A cable bundle of 16 mm passes down through a fast hollow shaft in the robot's first joint. Design the guard that keeps the two apart.

Measure downward along the joint's axis from the floor of a round seat in the shoulder casting, 36 mm across and 2 deep. Above that floor the cable way is 26 across. The hollow shaft begins 2.7 below the floor and ends at 75; it is 40 mm outside and 29 inside. It turns at up to 3,540 rpm, while the guard stays with the shoulder. Below the shaft there is free room for at least 10 mm.

The bundle twists by up to 170° either way and leans on the guard, but brings no other load. The place is dry and gets no oil. We build 1,000 robots a year, with one guard each.

Cables will rub on the inside, and the outside may touch the shaft, so I want a material that slides dry and has no sharp edge. Acetal does both, and is turned and bored from bar.

The tube is 27.5 outside and 23 inside. That leaves 0.75 mm to the shaft and 3.5 round the bundle, with a wall of 2.25. It is 78 long and so ends 3 mm past the shaft, where the cables would otherwise meet a turning rim.

A flange of 35.8 x 2.2 centres it in the seat with 0.1 a side. Its underside stands 0.5 above the shaft's end. Nothing clamps it, so it can sink by that 0.5 and also lean until its foot touches the bore. It weighs only about 21 g, so the rubbing is light, but wear at full speed has to be tested.

Once it has sunk it rests on the shaft's end, which without a stop could carry it round against the cables. So the flange has a 2.5 mm hole through it, 15.6 from the axis, for a 2 x 6 pin that is pressed into the seat's floor and stands 1.5 out of it. With the flange sunk by 0.5, 1 mm of the pin is still in the hole, and the pin ends 1.2 above the shaft. I ask the shoulder's designer for this pin and its hole, 2 mm across, reamed for a press fit and 4.5 deep.

The model, in build123d:

```python
"""J1 sleeve, the guard in the first joint: z runs down the joint's axis, and z = 0 lies 5 below the floor of the seat."""

import math
from collections import namedtuple
from build123d import *

def polar(radius, degrees, centre=(0, 0)):
    return centre[0] + radius * math.cos(math.radians(degrees)), centre[1] + radius * math.sin(math.radians(degrees))


def arcs_round(circles):
    """Start, middle and end of each arc of a line drawn taut, anticlockwise, round circles (u, v, radius); a negative radius is a hollow."""
    leaving = [math.degrees(math.atan2(v2 - v1, u2 - u1) - math.acos((r1 - r2) / math.hypot(u2 - u1, v2 - v1)))
               for (u1, v1, r1), (u2, v2, r2) in zip(circles, [*circles[1:], circles[0]])]
    arcs = []
    for (u, v, r), start, end in zip(circles, [leaving[-1], *leaving], leaving):
        sweep = (end - start) % 360 if r > 0 else -((start - end) % 360)
        arcs.append([polar(r, start + sweep * share, (u, v)) for share in (0, 0.5, 1)])
    return arcs


def outline(circles):
    """The face inside that line."""
    arcs = arcs_round(circles)
    with BuildSketch(mode=Mode.PRIVATE) as sketch:
        with BuildLine():
            for arc, following in zip(arcs, [*arcs[1:], arcs[0]]):
                ThreePointArc(*arc)
                Line(arc[2], following[0])
        make_face()
    return sketch.face()


Cut = namedtuple("Cut", "name kind side level spots d depth fine", defaults=[0])  # fine: the pitch of a fine thread
Round = namedtuple("Round", "start outside inside", defaults=[()])  # steps (diameter, up to z) of a turned piece
PITCH = {2: 0.4, 2.5: 0.45, 3: 0.5, 4: 0.7, 5: 0.8, 6: 1, 8: 1.25, 10: 1.5}
LEAD_IN = 0.5
EDGE = 0.3
TAP_RUNOUT = 2.5
DRILL_POINT = 140


def point(side, level, spot=(0, 0)):
    u, v = spot
    return Vector(*{"X": (level, u, v), "Y": (u, level, v), "Z": (u, v, level)}[side[1]])


def sign(side):
    return int(side[0] + "1")


def on(side, level, spot=(0, 0)):
    """A place on that side with z pointing out of it, and x along the spot's first coordinate."""
    return Plane(point(side, level, spot), point(side, 0, (1, 0)), point(side, sign(side))).location


def drilled(d, depth):
    return [(d / 2, -depth), (0, -depth - d / 2 / math.tan(math.radians(DRILL_POINT / 2)))]


def pitch_of(c):
    return c.fine or PITCH.get(c.d, 0)


def tool_of(c):
    """What one cut takes away."""
    r, core = c.d / 2, c.d - pitch_of(c)
    with BuildPart() as tool:
        if c.kind in ("face", "pocket"):
            plane = Plane(point(c.side, c.level), point(c.side, 0, (1, 0)), point(c.side, -1 if "Y" in c.side else 1))
            extrude(plane * outline(c.spots), amount=c.depth, dir=point(c.side, -sign(c.side)))
        else:
            section = {
                "drill": [(r, 0), *drilled(c.d, c.depth)],
                "ream": [(r, 0), (r, -c.depth), (r - 0.1, -c.depth), *drilled(c.d - 0.2, c.depth + 0.6)],
                "tap": [(r, 0), (r, -c.depth), (core / 2, -c.depth), *drilled(core, c.depth + TAP_RUNOUT * (c.d - core))],
                "seat": [(r + LEAD_IN, 0), (r, -LEAD_IN), (r, -c.depth), (0, -c.depth)],
                "sink": [(r, 0), (0, -r)],
            }.get(c.kind, [(r, 0), (r, -c.depth), (0, -c.depth)])  # "bore" and "spot" have a flat floor
            with BuildSketch(Plane.XZ):
                Polygon(*section[::-1], (0, 0), align=None)
            revolve(axis=Axis.Z)
    return [tool.solid()] if c.kind in ("face", "pocket") else [on(c.side, c.level, s) * tool.solid() for s in c.spots]


def cut(*cuts):
    add([tool for c in cuts for tool in tool_of(c)], mode=Mode.SUBTRACT)


def contour(start, steps, way):
    """Points (radius, z) along the outside (way 1) or the bore (way -1) of a turned piece, every proud edge chamfered."""
    points, radii = [], [None, *(d / 2 for d, _ in steps), None]
    for k, (z0, z1) in enumerate(zip([start, *(z for _, z in steps)], (z for _, z in steps))):
        before, r, after = radii[k:k + 3]
        points += [(r - way * EDGE, z0), (r, z0 + EDGE)] if before is None or (r - before) * way > 2 * EDGE else [(r, z0)]
        points += [(r, z1 - EDGE), (r - way * EDGE, z1)] if after is None or (r - after) * way > 2 * EDGE else [(r, z1)]
    return points


def half_section(shape):
    inside = contour(shape.start, shape.inside, -1) if shape.inside else [(0, shape.start), (0, shape.outside[-1][1])]
    with BuildSketch(Plane.XZ, mode=Mode.PRIVATE) as sketch:
        Polygon(*contour(shape.start, shape.outside, 1), *inside[::-1], align=None)
    return sketch.sketch.face()


SPIGOT = 2.8
SPIGOT_RECESS = 3
Servo = namedtuple("Servo", "watts rpm square stator brake encoder round pilot pcd screw shaft shaft_length grams")
SERVO = dict(
    J1=Servo(400, 6500, 60, 48, 28, 22, 54, 50, 70, 5, 14, 27, 1600),
    J3=Servo(150, 7500, 40, 50, 24, 18, 38, 30, 46, 3, 8, 17.5, 800),
    J5=Servo(50, 6500, 40, 32, 20, 16, 38, 30, 46, 3, 8, 17, 520))
S1, S3, S5 = SERVO.values()
Belt = namedtuple("Belt", "length width teeth bores set_screw")  # teeth and bores: at the reducer, at the motor
BELT = dict(J1=Belt(282, 12, (64, 40), (38, S1.shaft), 4), J3=Belt(339, 9, (32, 28), (8, S3.shaft), 3), J5=Belt(270, 6, (28, 28), (8, S5.shaft), 3))


def pulley_w(joint):
    return BELT[joint].width + 2


J1_BACK = 204
J1_MOTOR_FACE = 121
J1_INPUT_BORE = 29
J1_PULLEY = J1_BACK - J1_MOTOR_FACE - S1.shaft_length


def turned(shape, *cuts):
    with BuildPart() as piece:
        revolve(half_section(shape), Axis.Z)
        if cuts:
            cut(*cuts)
    return piece.part


J1_SLEEVE_END = J1_PULLEY + pulley_w("J1") + 3
J1_SLEEVE = Round(-SPIGOT_RECESS - 2, [(35.8, -SPIGOT), (J1_INPUT_BORE - 1.5, J1_SLEEVE_END)], [(23, J1_SLEEVE_END)])
PIN_HOLE = Cut("PIN HOLE", "drill", "-Z", -SPIGOT_RECESS - 2, [(15.6, 0)], 2.5, SPIGOT_RECESS + 2 - SPIGOT + 0.5)  # a pin in the seat's floor keeps the guard from turning

result = turned(J1_SLEEVE, PIN_HOLE)
```
